The flight camera of a quadcopter hangs between two arms, one on each side, which also set its tilt. This is the arm. Sizes count from the centre of its pivot.

- The pivot is a 4.4 mm spigot. The arm is pinched between a shoulder 5.5 mm in diameter and a side brace, 1 mm apart, with a pull of about 750 N.
- Around the pivot, the brace is cleared to a radius of 4.6 mm.
- Cameras have M2 screws in their sides. Depending on the make, these should sit 12 to 21 mm from the pivot, with some room to trim.
- In a crash it may bend, but it shouldn't snap and drop the camera.
- The same piece should fit left and right.
- 3,000 a year.

The 1 mm gap settles the thickness, and a flat piece without bends serves both sides. That makes it a laser job from sheet, tumbled and anodised afterwards. I choose 5052-H32 because it is soft enough to bend in a crash and be straightened.

The eye is 4.7 mm, so the ring under the shoulder has 6.4 mm² and takes the 750 N at about 117 MPa, within what this alloy bears. The rounded end stays inside the 4.6 mm clearance, so the arm can swing.

To suit different cameras there are three slots, about 12, 16 and 21 mm out, and a round hole at 18 mm. All are 2.1 mm wide for M2 screws. The slots lie across the arm and are 3.8 to 5.4 mm long, which gives 1.7 to 3.3 mm of trim. About 1 mm of metal remains between neighbours. A small three-cornered window lightens the part near the eye.

The part in FreeCAD (millimetres):

```python
"""Camera saver."""

import math
import FreeCAD as App
import Part
from FreeCAD import Vector

SPIGOT_D = 4.4
SAVER_T = 1
SAVER_EYE_D = SPIGOT_D + 0.3
SAVER_OUTER = [(-3.4, 3.4, 3.3), (-3.4, -2.6, 2.6), (15, -8.1, 4), (19, -3.9, 4), (23.8, -2.9, 2.6), (23.4, 4.4, 3), (17, 2.1, 5), (5, 2.4, 5), (1.5, 3.4, 3)]
SAVER_SLOT_W, SAVER_SLOT_ANGLE = 2.1, -66
SAVER_SLOTS, SAVER_HOLE = [(21.1, 0.4, 3.8), (15.4, -2.2, 3.8), (12.2, -2.8, 5.4)], (18, -0.2)  # middle and length
SAVER_WINDOW = [(3.2, -0.9, 0.5), (9.8, -4.6, 0.8), (8.8, 0.5, 0.8)]


def outline(corners):
    """A face through the corners, each rounded to its radius."""
    arcs = []
    for before, here, there in zip(corners[-1:] + corners[:-1], corners, corners[1:] + corners[:1]):
        corner = Vector(here[0], here[1], 0)
        back = (Vector(before[0], before[1], 0) - corner).normalize()
        ahead = (Vector(there[0], there[1], 0) - corner).normalize()
        radius, half = here[2], back.getAngle(ahead) / 2
        setback = radius / math.tan(half)
        middle = corner + (back + ahead).normalize() * (radius / math.sin(half) - radius)
        arcs.append((corner + back * setback, middle, corner + ahead * setback))
    edges = []
    for arc, following in zip(arcs, arcs[1:] + arcs[:1]):
        edges.append(Part.Arc(*arc).toShape())
        edges.append(Part.LineSegment(arc[2], following[0]).toShape())
    return Part.Face(Part.Wire(edges))


def slot(x, y, length):
    """A slot face of the given overall length, turned about its middle."""
    r = SAVER_SLOT_W / 2
    h = length / 2 - r
    face = Part.Face(Part.Wire([
        Part.LineSegment(Vector(-h, -r, 0), Vector(h, -r, 0)).toShape(),
        Part.Arc(Vector(h, -r, 0), Vector(h + r, 0, 0), Vector(h, r, 0)).toShape(),
        Part.LineSegment(Vector(h, r, 0), Vector(-h, r, 0)).toShape(),
        Part.Arc(Vector(-h, r, 0), Vector(-h - r, 0, 0), Vector(-h, -r, 0)).toShape(),
    ]))
    face.Placement = App.Placement(Vector(x, y, 0), App.Rotation(Vector(0, 0, 1), SAVER_SLOT_ANGLE))
    return face


up = Vector(0, 0, SAVER_T)
saver = outline(SAVER_OUTER).extrude(up)
cutouts = [outline(SAVER_WINDOW).extrude(up), Part.makeCylinder(SAVER_EYE_D / 2, SAVER_T)]
for x, y, length in SAVER_SLOTS:
    cutouts.append(slot(x, y, length).extrude(up))
cutouts.append(Part.makeCylinder(SAVER_SLOT_W / 2, SAVER_T, Vector(*SAVER_HOLE, 0)))

result = saver.cut(cutouts)
Part.show(result)
```
